- Closes the back of the battery bay in a robot's thigh and keeps the pack in.
- Opening: 48 mm between the leg plates and 67 mm between the bay's top and bottom walls. Its centre is the datum.
- Two cross bars behind the opening have flat faces, flush with the pack, each with an M2.5 thread on the vertical centre line, 28.5 mm above and below the datum.
- The top and bottom walls stand 1 mm proud of those faces; nothing should stick out past them but the screw heads.
- A foam pad keeps the pack lightly against the cover. In a hard swing the 75 g pack may push with 10 N.
- Removed for each battery change, with a screwdriver.
- One a year.

The cover has 1 mm of depth, so it is a flat 1 mm sheet that ends flush with the walls. The question is whether that is stiff enough. With 10 N in the middle of the 57 mm between the screws it bends by about 0.14 mm and sees 18 MPa, so it needs no folded edge.

I cut it by laser from 5052, at 47.2 x 66.2 mm. That leaves 0.4 mm all round, so it drops in without catching on the folded walls, and the 2 mm corner radii help. Two 2.7 mm holes, 57 mm apart, take the M2.5 screws with 0.2 mm to spare for the bars' positions. Nothing else is needed: the bars give it flat seats, and between them the sheet carries the pack's push by itself.

The model, in CadQuery:

```python
"""Battery cover."""

import cadquery as cq

PLATE_T = 2.5
LIMB_OUT = 26.5
LIMB_IN = LIMB_OUT - PLATE_T
CLEAR = {2: 2.2, 2.5: 2.7, 3: 3.4}
SCREW = 2.5
PANEL_T = 1
THIGH_TOP = -31
THIGH_H = 69
THIGH_BARS = [(0, -37), (0, -94)]  # the cross bars, as (y, z) from the hip; the cover's screws sit at the same z
THIGH_Z = THIGH_TOP - THIGH_H / 2
COVER_GAP = 0.4


cover = (
    cq.Workplane("XY")
    .box(
        2 * (LIMB_IN - COVER_GAP),
        THIGH_H - 2 * (PANEL_T + COVER_GAP),
        PANEL_T,
        centered=(True, True, False),
    )
    .edges("|Z")
    .fillet(2)
    .faces(">Z")
    .workplane(origin=(0, 0, PANEL_T))
    .pushPoints([(0, z - THIGH_Z) for _, z in THIGH_BARS])
    .hole(CLEAR[SCREW])
)

result = cover
```
